- Sits on each of two 100 W servos in a robot's forearm. One drives a 20-tooth wheel at 1:1, the other an 80-tooth wheel at 1:4. The same pulley must serve both.
- Datum: the motor's flange face. Shaft 8 mm, 22 mm long, with a 0.5 mm flat.
- A 3 mm plate and four M4 heads on a 46 mm circle rise to 7 mm.
- Belt: HTD 3M, 6 mm wide; track from 14 to 21 mm. It must not climb off on either side.
- A loose guide ring is available: bore 11.5 mm, 1.5 mm thick, 23 mm across.
- A cover lies 25 mm from the datum.
- 0.32 N·m, 0.95 N·m at peak; 5,700 rpm, reversing.
- 800 a year.

Both ratios call for 20 teeth, 18.3 mm across the tips. The belt pulls 0.95 / 0.0095 = 100 N at peak, which 6061 carries easily, so the pulley is turned, grooved on the mill and anodised.

The belt needs a flange on both sides, but two solid flanges would leave the cutter no way out of the grooves. So one flange, 23 mm across, is solid on the motor side, and the other is the ring. It is pressed onto an 11.55 mm spigot, 1.5 mm long, at the outer end, with 0.05 mm of interference. The spigot lies below the groove floors at 15.8 mm, so the grooves are cut straight past it.

The 20 mm hub is 7.5 mm long and takes one M3 set screw onto the shaft's flat. The pulley starts 5 mm from the motor's face, inside the ring of screw heads, and ends at 22.5 mm, which leaves 2.5 mm to the cover.

The model, in CadQuery:

```python
"""Wrist motor pulley. z = 0 is the hub's end, 5 mm out from the motor's flange face, and z points away from the motor."""

import math
import cadquery as cq

BELT_PITCH = 3
GROOVE_D = 2
GROOVE_DEPTH = 1.25
PULLEY_FLANGE = 1.5
RING_BORE = 11.5

# Hub, flange and teeth in a row from z = 0
count = 20
bore = 8
hub = (20, 7.5)
width = 7
screw = 3
spigot = RING_BORE + 0.05  # a step for a flange ring
chamfer = 0.3

outside = round(count * BELT_PITCH / math.pi - 0.76, 2)
flange = max(math.ceil(outside + 4), hub[0] + 2)
teeth = (hub[1] + PULLEY_FLANGE, hub[1] + PULLEY_FLANGE + width)
length = teeth[1] + PULLEY_FLANGE
screw_z = hub[1] / 2

# The profile (radius, z), with chamfered corners
profile = [
    (bore / 2 + chamfer, 0),
    (hub[0] / 2 - chamfer, 0),
    (hub[0] / 2, chamfer),
    (hub[0] / 2, hub[1]),
    (flange / 2 - chamfer, hub[1]),
    (flange / 2, hub[1] + chamfer),
    (flange / 2, teeth[0] - chamfer),
    (flange / 2 - chamfer, teeth[0]),
    (outside / 2, teeth[0]),
    (outside / 2, teeth[1] - chamfer),
    (outside / 2 - chamfer, teeth[1]),
    (spigot / 2, teeth[1]),
    (spigot / 2, length - chamfer),
    (spigot / 2 - chamfer, length),
    (bore / 2 + chamfer, length),
    (bore / 2, length - chamfer),
    (bore / 2, chamfer),
]
wheel = cq.Workplane("XZ").polyline(profile).close().revolve(360, (0, 0, 0), (0, 1, 0))

grooves = (
    cq.Workplane("XY", origin=(0, 0, teeth[0]))
    .polarArray(outside / 2 - GROOVE_DEPTH + 2, 0, 360, count)
    .slot2D(4, GROOVE_D)
    .extrude(width)
)

set_screw_hole = (
    cq.Workplane("YZ", origin=(hub[0] / 2, 0, screw_z))
    .circle(screw / 2)
    .extrude(-((hub[0] - bore) / 2 + 0.6))
)

result = wheel.cut(grooves).cut(set_screw_hole)
```
